A traction motor's shaft dips into a gearbox, and a lip seal closes the gearbox round it. The seal needs a running surface larger than the pinion, so that the motor can be lifted out with its pinion still on.

Heights run upward from the pinion's top face, toward the motor. The shaft is 35 mm in diameter there and free for 90 mm. The pinion measures 57.5 mm over its teeth. The seal is 60 × 75 × 8 mm and sits from 16 to 24 mm. Beside the pinion runs a big gear with its top face at zero; its teeth come to 23.7 mm from the shaft's axis.

The shaft turns at 1,600 rpm, with oil below the seal. The motor's bearings are already fitted and must not be hammered or cooked. Yearly need: 300.

A ring on the shaft solves it: 60 mm outside, so the seal's lip passes the 57.5 mm pinion. Off the ring the lip closes in by 1 to 1.5 mm, to about 58.5 to 59 mm, which leaves 0.5 to 0.75 mm to spare all round. The motor must therefore go in and out straight, or a tooth nicks the lip. The ring is turned from C45.

The lip runs at 60 mm × π × 1,600 / 60 = 5 m/s, so the track is induction-hardened, then ground in one setting with the bore to run true. The track spans 7 to 28 mm and covers the seal on both sides.

The bore is 34.96 mm, 0.04 under the shaft. Warmed to 170 °C it grows by about 0.06 mm and slips on without force, and that little heat spares the bearings.

The lower end steps down to a foot of 44 mm diameter, 2 mm high. It clears the big gear's teeth by 1.7 mm and lifts the wider body above them. From there a cone opens from 56 to 60 mm, which spreads the lip as the motor goes in.

The model, in build123d:

```python
"""Seal runner."""

import math
from functools import cache
from build123d import *

LEAD_IN = 1
MOTOR_SEAL, RUNNER_BORE, RUNNER_TRACK, RUNNER_H = (60, 75, 8), 34.96, 7, 28  # the seal runs on a ring that is larger than the pinion, so that the motor comes out with its pinion on
Z = Vector(0, 0, 1)


def outline(corners, inset=0):
    """A face from corners (x, y) or (x, y, radius), counter-clockwise, drawn in by inset."""
    points, ends = [Vector(c[0], c[1]) for c in corners], []
    for k, corner in enumerate(corners):
        a, b = (points[k] - points[k - 1]).normalized(), (points[(k + 1) % len(points)] - points[k]).normalized()
        turn = math.atan2(a.cross(b).Z, a.dot(b))
        middle = (Z.cross(a) + Z.cross(b)).normalized()
        point = points[k] + middle * (inset / math.cos(turn / 2))
        r = corner[2] - inset * math.copysign(1, turn) if len(corner) > 2 else 0
        back = r * abs(math.tan(turn / 2))
        ends.append((point - a * back, point + middle * math.copysign(r / math.cos(turn / 2) - r, turn), point + b * back, r))
    edges = []
    for k, (start, middle, end, r) in enumerate(ends):
        edges += [Edge.make_line(ends[k - 1][2], start)] + ([Edge.make_three_point_arc(start, middle, end)] if r else [])
    return Face(Wire(edges))


def lathe(*corners):
    """The half section of a round piece from (diameter, z) corners."""
    return Plane.XZ * outline([(c[0] / 2, *c[1:]) for c in corners])


@cache
def make_seal_runner():
    d, bore = MOTOR_SEAL[0], RUNNER_BORE
    with BuildPart() as p:  # it is shrunk on at 170 C, which spares the motor's bearings; its foot clears the spur wheel, and its cone opens the seal's lip
        revolve(lathe((bore, 0), (44, 0), (44, 2, 0.8), (d - 4, 2), (d, RUNNER_TRACK), (d, RUNNER_H), (bore + 2 * LEAD_IN, RUNNER_H), (bore, RUNNER_H - LEAD_IN)), Axis.Z)
    return p.part


result = make_seal_runner()
```
